A removable hood closes the body of a pallet truck over its batteries. Datum: steering axis and floor, x toward the forks (mm).

- Rim below: top at 258, outside x −295 to 95, y ±325, front corners cut by 70.
- Batteries and tie rods: up to 350 high.
- Console: y ±134, front at x −292. It slopes from 354 high to a flat top at 429.4, which begins at x −203. It stays uncovered apart from that top.
- Beacon: 58 across, at (−171, −97), on the console.
- Pump: turns 90 degrees each way, sweeps a radius of 126 and rises through the hood.
- Fixings: M5 thread in the console's top at (−188, 0); M5 threads in two posts facing the forks at y ±235, 275 high.
- Must lift off past the pump, for access to fuses.
- Indoor knocks. 200 a year.

A large, light shell at 200 a year suits vacuum forming: one simple tool, far cheaper than an injection mould. ABS of 2.6 mm takes knocks well. That is the mean wall after forming: the tool has about 2.2 times the area that it covers, so the sheet must start at 6 mm. The process asks for walls that lean, here by 2.5 degrees, and for round edges, here of 10 mm.

The hood stands on the rim's line, 0.5 mm above it, and rises to 432, so it rests on the console's top. Its front slopes in line with the console.

The openings are routed after forming. A well of 132 radius clears the pump by 6 mm and runs out through the rear wall, so the hood can be lifted and drawn forward. The console's opening leaves 2 mm on each side, and a round bay of 32 radius clears the beacon. Between well and console a bridge, 66 wide on the centreline but only 33 beside the beacon, joins the two halves. It bends far if one half hangs from it, so the hood must be lifted with a hand on each half.

One knob and two screws hold it, through 6 mm holes.

The part in FreeCAD (millimetres):

```python
"""Cover."""

import FreeCAD as App
import Part
from FreeCAD import Vector
from math import radians, sqrt, tan

BODY_X = (-295, 95)
BODY_HALF = 325
BODY_CORNER = 70
RIM_TOP = 258
COVER_TOP, COVER_KNEE, COVER_BROW, COVER_T, COVER_DRAFT, COVER_R, WELL_R = 432, 362, -207, 2.6, 2.5, 10, 132
POST_Y = 235
COVER_SCREW_Z = 275
KNOB_X = -188
BEACON = (-171, -97)
CONSOLE_HALF = 134
CONSOLE_BROW = -203
SIDES = (1, -1)


def body_plan(inset, z):
    """The body's outline, anticlockwise from the rear left corner."""
    (front, rear), corner = BODY_X, BODY_CORNER - inset * (2 - sqrt(2))
    left = [(rear - inset, BODY_HALF - inset), (front + inset + corner, BODY_HALF - inset), (front + inset, BODY_HALF - inset - corner)]
    points = left + [(x, -y) for x, y in left[::-1]]
    return Part.makePolygon([Vector(x, y, z) for x, y in points + points[:1]])


def cover_form(inset, low=RIM_TOP + 0.5):
    """The outside of the cover, or with an inset the tool that it is formed on."""
    lean = tan(radians(COVER_DRAFT))
    knee = BODY_X[0] + 1 + (COVER_KNEE - RIM_TOP) * lean
    slope = Vector(COVER_KNEE - COVER_TOP, 0, COVER_BROW - knee)
    high = COVER_TOP - inset
    above_slope = Part.makeBox(1000, 1000, 500, Vector(-500, -500, -inset))
    above_slope.Placement = App.Placement(Vector(COVER_BROW, 0, COVER_TOP), App.Rotation(Vector(0, 0, 1), slope))
    outlines = [body_plan(0.5 + inset + (z - RIM_TOP) * lean, z) for z in (low, high)]
    form = Part.makeLoft(outlines, True, True).cut(above_slope)
    return form.makeFillet(COVER_R - inset, [e for e in form.Edges if e.CenterOfMass.z > low + 1])


def slot(x1, x2, y, r, height):
    """A slot along x with its end centres at x1 and x2, raised from z = 0."""
    outline = Part.Wire([
        Part.LineSegment(Vector(x1, y - r, 0), Vector(x2, y - r, 0)).toShape(),
        Part.Arc(Vector(x2, y - r, 0), Vector(x2 + r, y, 0), Vector(x2, y + r, 0)).toShape(),
        Part.LineSegment(Vector(x2, y + r, 0), Vector(x1, y + r, 0)).toShape(),
        Part.Arc(Vector(x1, y + r, 0), Vector(x1 - r, y, 0), Vector(x1, y - r, 0)).toShape(),
    ])
    return Part.Face(outline).extrude(Vector(0, 0, height))


CONSOLE_CUT = (CONSOLE_BROW + 5, CONSOLE_HALF + 2, 32)  # rear edge, half width, radius round the beacon


def cover_cutouts():
    """The well round the pump and the opening for console and beacon, seen from above."""
    (rear, half, r), (x, y) = CONSOLE_CUT, BEACON
    front = BODY_X[0] - 30
    height = COVER_TOP + 1
    well = slot(0, WELL_R, 0, WELL_R, height)
    console = Part.makeBox(rear - front, 2 * half, height, Vector(front, -half, 0))
    console = console.makeFillet(11, [e for e in console.Edges if e.BoundBox.ZLength > 1])
    beacon = slot(x - 2 * r, x, y, r, height)
    return console.fuse(beacon).fuse(well)


knob_hole = Part.makeCylinder(6 / 2, 5, Vector(KNOB_X, 0, COVER_TOP - 5))
screw_holes = [
    Part.makeCylinder(6 / 2, 6, Vector(BODY_X[1] - 6, s * POST_Y, COVER_SCREW_Z), Vector(1, 0, 0))
    for s in SIDES
]

result = cover_form(0).cut(cover_form(COVER_T, RIM_TOP - 5)).cut(cover_cutouts()).cut(knob_hole)
for screw_hole in screw_holes:
    result = result.cut(screw_hole)
Part.show(result)
```
